A scrubbing machine's plastic pad driver hangs from a turning plate by three of these, set on a 31 mm radius, and comes off with a twist by hand. Taking the driver's top face as zero, the driver is 3.5 mm thick with an 8.3 mm hole, the 3 mm floor of a pad lock lies under it with an 8.4 mm hole, and both must be clamped together from below; above, the plate fills 0.5 to 10.5 mm, with slots 12.4 mm wide that open into 17 mm round holes, and 3.8 mm stay free over the plate when it tilts. The motor's peak of 42 N m is shared by the three, in water and detergent, and the yearly need is 1,200.

Each stud takes 42/(3 × 0.031) = 452 N sideways, and also carries the driver's weight. I turn it from stainless 303, which cuts freely and stands the water.

It has three steps. An 8 mm shank, 6.4 mm long, stands in the driver and the lock's floor, which together are 3.5 + 3 = 6.5 mm thick. The screw squeezes them by 0.1 mm before its washer bears on the shank's end, so the plastic is clamped but can't be crushed. With a shank of 6.5 mm the squeeze would be nil. Mouldings that come out thin, 6.4 mm or less together, would still lie loose, so I measure them before the studs are turned, and keep the shank 0.1 mm shorter than the thinnest pair. A 12 mm neck, 10.5 mm long, stands on the driver and runs in the slot with 0.4 mm of play. A 16 mm head, 3 mm high, passes the 17 mm hole and hangs on the slot's edges; a small cone under it leads it onto the plate.

An M5 thread in the foot takes the clamping screw. If the bored shank carried all the bending, 452 N × 5.5 mm on 43 mm³ would give 58 MPa. A 5 mm hexagon socket in the head holds the stud while the screw is tightened. The drill's point ends only 0.2 mm below the socket; breaking through would do no harm.

CAD program (CadQuery, mm):

```python
"""Drive stud, head up. The driver's top face, the brief's zero, lies at z = 54.5 (DRIVER_TOP)."""

import math

import cadquery as cq

PAD_LOW = 26
PAD_T = 25
DRIVER_T = 3.5
DRIVER_LOW = PAD_LOW + PAD_T
DRIVER_TOP = DRIVER_LOW + DRIVER_T
DISC_TOP = 65
STUD_START, STUD, STUD_TAP, STUD_HEX = DRIVER_LOW - 2.9, [(8, DRIVER_TOP), (12, DISC_TOP), (16, DISC_TOP + 3)], 12, (5, 4)  # the shank ends 0.1 inside the lock's 3 mm floor, so that the screw squeezes the plastic
PITCH = {3: 0.5, 4: 0.7, 5: 0.8, 6: 1, 8: 1.25, 10: 1.5, 12: 1.75, 22: 1.5, 78: 2}


def spun(points):
    """A section (r, z) revolved about z."""
    return cq.Workplane("XZ").polyline(points).close().revolve(360, (0, 0), (0, 1))


def tapped(d, deep, z):
    """A blind tapped hole that runs from z up, with its core hole and drill point."""
    core, end = round(d - PITCH[d], 1) / 2, deep + 3 * PITCH[d]
    return spun([
        (0, z),
        (d / 2, z),
        (d / 2, z + deep),
        (core, z + deep),
        (core, z + end),
        (0, z + end + 0.6 * core),
    ])


def stud_line():
    """A cone under the head leads it onto the lock plate."""
    (shank, shank_end), (body, body_end), (head, top) = STUD
    edge = 0.5
    return [
        (shank / 2 - edge, STUD_START),
        (shank / 2, STUD_START + edge),
        (shank / 2, shank_end),
        (body / 2, shank_end),
        (body / 2, body_end),
        (head / 2 - 0.8, body_end),
        (head / 2, body_end + 0.4),
        (head / 2, top - edge),
        (head / 2 - edge, top),
    ]


stud = spun([*stud_line(), (0, STUD[-1][1]), (0, STUD_START)])
stud = stud.cut(tapped(5, STUD_TAP, STUD_START))

# a key holds it while its screw is tightened
key = (
    cq.Workplane("XY", origin=(0, 0, STUD[-1][1]))
    .polygon(6, STUD_HEX[0] / math.cos(math.pi / 6))
    .extrude(-STUD_HEX[1])
)

result = stud.cut(key)
```
